The overflow pipe of an aquarium filter comes in two lengths, and this piece joins them. Both are PVC-U pipes, 20 mm outside and 16 mm inside, sawn square, on one vertical axis. Measured from the shelf, the upper pipe ends at 86 mm and the lower one begins at 84 mm.

The joint is cemented at both ends. It carries the lower pipe, 90 mm long and 14 g in weight, and the odd knock when the overflow is pulled off for cleaning. Up to 800 L/h may run through it, open to the air at the bottom. The nearest neighbour is another pipe's fitting, 29 mm to one side of the axis.

Our spares standard, ISO 727, asks for sockets 16 mm deep; tell me if you depart from it. One per filter, 30,000 a year.

A short PVC-U sleeve does this job, moulded with a core from each end and cemented to both pipes. It is 25 mm outside and 24 mm long, and stays 16.5 mm clear of the fitting beside it.

Each socket narrows from 20.4 to 20.1 mm, which gives the core its draft and the pipe a lead-in. Between them a 2 mm ring with an 18 mm bore sets both pipe ends. It is wider than the pipes' 16 mm bore, so it doesn't narrow the flow.

The sockets are only 11 mm deep, which departs from the standard's 16 mm, and their mouths are 0.1 mm wider than it allows. The lower joint still has about 660 mm² of cemented surface for a pipe that weighs 0.14 N, and there is hardly any pressure. A knock from the side is the harder load, and should be tried on samples.

The model, in OpenSCAD:

```openscad
// Coupling. Joins the overflow pipe to the drop pipe below it. Its lower end is z = 0, 73 mm above the shelf.

$fn = 96;

SOCKET_ROOT = 20.1;
SOCKET_MOUTH = 20.4;  // the mouth is 0.1 over the standard's, for draft
FITTING = 25;
THROAT = 18;
EDGE = 0.5;
COUPLING_L = 24;
SHORT_SOCKET = 11;  // what the coupling's length leaves on each side of the 2 mm ring
EPS = 0.01;

// The room for a pipe's end: mouth at z = 0, with a lead-in.
module socket(depth) {
    mouth = SOCKET_MOUTH / 2;
    root = SOCKET_ROOT / 2;
    rotate_extrude()
        polygon([
            [0, -EPS],
            [mouth + EDGE, -EPS],
            [mouth + EDGE, 0],
            [mouth, EDGE],
            [root, depth],
            [0, depth]
        ]);
}

// A cylinder with both rims chamfered.
module chamfered_cylinder(d, h, chamfer) {
    r = d / 2;
    rotate_extrude()
        polygon([
            [0, 0],
            [r - chamfer, 0],
            [r, chamfer],
            [r, h - chamfer],
            [r - chamfer, h],
            [0, h]
        ]);
}

module coupling() {
    difference() {
        chamfered_cylinder(d = FITTING, h = COUPLING_L, chamfer = EDGE);
        translate([0, 0, -EPS])
            cylinder(d = THROAT, h = COUPLING_L + 2 * EPS);
        socket(depth = SHORT_SOCKET);
        translate([0, 0, COUPLING_L])
            mirror([0, 0, 1])
                socket(depth = SHORT_SOCKET);
    }
}

coupling();
```
